At the end of each drone arm, this part joins the motor to the tube and houses the speed controller. From the point where the upright rotor axis crosses the tube's axis: the 30 mm tube ends 56 mm inboard, and a separate cap clamps it from below with four M3 screws at 66 and 89 inboard, 19 to each side. The motor's base is 64 across, with four M4 threads on a 32 mm circle, air ways at a radius of 23, and leads that come down at that radius on the tube's side. The controller, 54 × 30 × 13, needs moving air and rests on a flat cover underneath, held by M3 screws at 34 outboard and at 29 inboard, 19 to each side. The rotor lifts 100 N with up to 2.5 N m of torque; 1,200 a year.

Motor seat, tube seat and controller housing must stay true to each other, so I mill them from one block of 6061-T6. At 1,200 a year that avoids a casting tool.

The body is 78 round and 26 high, narrowing to a 35 mm neck. A 3 mm deck carries the motor, and 2.5 mm walls enclose the controller. Five upright slots a side, 3 × 14, let air across it, and four more in the deck line up with the motor's air ways and leads. The tube's leads enter by an 18 mm hole in the 3 mm end wall.

The tube's upper half lies in a seat 37 mm long. Its crown stands 15 above the axis but the deck only 11, so a ridge rises to 18 and keeps 3 mm of metal over it. Lift pries the mount off the tube about its far end: 100 × 93 / 27 = 344 N, shared by the two nearer cap screws. Each finds 9 mm of thread.

CAD program (CadQuery, mm):

```python
"""Motor mount."""

import math
import cadquery as cq

TUBE_D = 30
CLEAR = {3: 3.4, 4: 4.5, 5: 5.5}  # clearance holes
PITCH = {3: 0.5, 4: 0.7, 5: 0.8}
CABLE_BORE = 18
MOUNT_R, MOUNT_LOW, MOUNT_TOP, MOUNT_WALL, MOUNT_DECK = 39, -15, 11, 2.5, 3
NECK_X, NECK_HALF, WAIST_R, CLAMP_END, END_WALL = -56, 17.5, 25, -93, 3
CLAMP_BOSSES = (-66, -89)
CLAMP_BOSS_Y = 19
CLAMP_BOSS_R = 4
CLAMP_FILLET = 4.5
HUMP_TOP, HUMP_HALF = 18, 13
SLOTS, SLOT_PITCH, SLOT_W, SLOT_H, SLOT_Z = 5, 10, 3, 14, -2.5
COVER_SCREWS = ((34, 0), (-29, 19), (-29, -19))
COVER_BOSS_R = 3.5
ROOM_CORNER = 4.5
LEAD_HOLE_Z = -2
DECK_HOLE, DECK_VENT, DECK_VENT_R = 16, (18, 7), 23
MOTOR_CIRCLE = 32


def polar(r, angle):
    return (r * math.cos(math.radians(angle)), r * math.sin(math.radians(angle)))


def drilled(d, depth):
    """How deep the full diameter of the tap drill goes under a thread of that depth."""
    return depth + 3 * PITCH[d]


def tapped(d, depth):
    """A blind tapped hole down from the origin, as a solid to cut away."""
    core = (d - PITCH[d]) / 2
    return (
        cq.Workplane("XZ")
        .polyline([(0, 0), (0, -drilled(d, depth) - 0.6 * core), (core, -drilled(d, depth)), (core, -depth), (d / 2, -depth), (d / 2, 0)])
        .close()
        .revolve(360, (0, 0, 0), (0, 1, 0))
    )


CLAMP_SCREWS = [(x, s * CLAMP_BOSS_Y) for x in CLAMP_BOSSES for s in (-1, 1)]
MOTOR_SCREWS = [polar(MOTOR_CIRCLE / 2, a) for a in range(45, 360, 90)]
COVER_THREAD = 7


def mount_outline(end, inset=0):
    """The round body and its neck as far as x = end, drawn that much inside the outer wall."""
    reach = MOUNT_R + WAIST_R
    waist_y = NECK_HALF + WAIST_R
    waist_x = -math.sqrt(reach**2 - waist_y**2)
    r, half = MOUNT_R - inset, NECK_HALF - inset
    x, y = waist_x * r / reach, waist_y * r / reach  # where the waist meets the circle
    return (
        cq.Workplane("XY", origin=(0, 0, MOUNT_LOW))
        .moveTo(end, -half)
        .lineTo(end, half)
        .lineTo(waist_x, half)
        .tangentArcPoint((x, y), relative=False)
        .threePointArc((r, 0), (x, -y))
        .tangentArcPoint((waist_x, -half), relative=False)
        .close()
    )


def clamp():
    length = NECK_X - CLAMP_END
    return (
        cq.Workplane("XY")
        .center(CLAMP_END, 0)
        .moveTo(length / 2, 0)
        .rect(length, 2 * NECK_HALF)
        .extrude(MOUNT_TOP)
        .moveTo(CLAMP_BOSS_R / 2, 0)
        .rect(CLAMP_BOSS_R, 2 * CLAMP_BOSS_Y)
        .extrude(MOUNT_TOP)
        .union(cq.Workplane("XY").pushPoints(CLAMP_SCREWS).circle(CLAMP_BOSS_R).extrude(MOUNT_TOP))
        .edges("|Z")
        .filter(lambda e: abs(abs(e.Center().y) - NECK_HALF) < 0.01 and CLAMP_END + 1 < e.Center().x < NECK_X - 1)
        .fillet(CLAMP_FILLET)
    )


def mount_room():
    height = MOUNT_TOP - MOUNT_DECK - MOUNT_LOW
    bosses = (
        cq.Workplane("XY", origin=(0, 0, MOUNT_LOW))
        .pushPoints(COVER_SCREWS)
        .circle(COVER_BOSS_R + ROOM_CORNER)
        .extrude(height)
    )
    return (
        mount_outline(NECK_X + END_WALL + ROOM_CORNER, MOUNT_WALL + ROOM_CORNER)
        .extrude(height)
        .cut(bosses)
        .faces(">Z")
        .wires()
        .toPending()
        .offset2D(ROOM_CORNER)  # rounds its corners for the cutter
        .extrude(-height, combine=False)
    )


def deck_openings():
    return (
        cq.Workplane("XY")
        .circle(DECK_HOLE / 2)
        .extrude(MOUNT_TOP)
        .polarArray(DECK_VENT_R, 0, 360, 4)
        .slot2D(*DECK_VENT, 90)
        .extrude(MOUNT_TOP)
    )


def hump():
    """The ridge over the tube, at the clamp's end."""
    flat = HUMP_HALF - (HUMP_TOP - MOUNT_TOP)
    return (
        cq.Workplane("YZ", origin=(CLAMP_END, 0, 0))
        .polyline([(HUMP_HALF, MOUNT_TOP), (flat, HUMP_TOP), (-flat, HUMP_TOP), (-HUMP_HALF, MOUNT_TOP)])
        .close()
        .extrude(NECK_X + END_WALL - CLAMP_END)
    )


tube = cq.Workplane("YZ", origin=(CLAMP_END, 0, 0)).circle(TUBE_D / 2).extrude(NECK_X - CLAMP_END)
lead_hole = cq.Workplane("YZ", origin=(NECK_X, 0, LEAD_HOLE_Z)).circle(CABLE_BORE / 2).extrude(2 * END_WALL)
side_slots = (
    cq.Workplane("XZ", origin=(0, 0, SLOT_Z))
    .rarray(SLOT_PITCH, 1, SLOTS, 1)
    .slot2D(SLOT_H, SLOT_W, 90)
    .extrude(MOUNT_R + 1, both=True)
)

mount = (
    mount_outline(NECK_X)
    .extrude(MOUNT_TOP - MOUNT_LOW)
    .union(clamp())
    .union(hump())
    .cut(mount_room())
    .cut(deck_openings())
    .cut(tube)
    .cut(lead_hole)
    .cut(side_slots)
    .cut(cq.Workplane("XY").pushPoints(MOTOR_SCREWS).circle(CLEAR[4] / 2).extrude(MOUNT_TOP))
    .cut(cq.Workplane("XY").pushPoints(CLAMP_SCREWS).circle(3 / 2).extrude(MOUNT_TOP))  # M3
)
cover_hole = tapped(3, COVER_THREAD).rotate((0, 0, 0), (1, 0, 0), 180)
for x, y in COVER_SCREWS:
    mount = mount.cut(cover_hole.translate((x, y, MOUNT_LOW)))

result = mount
```
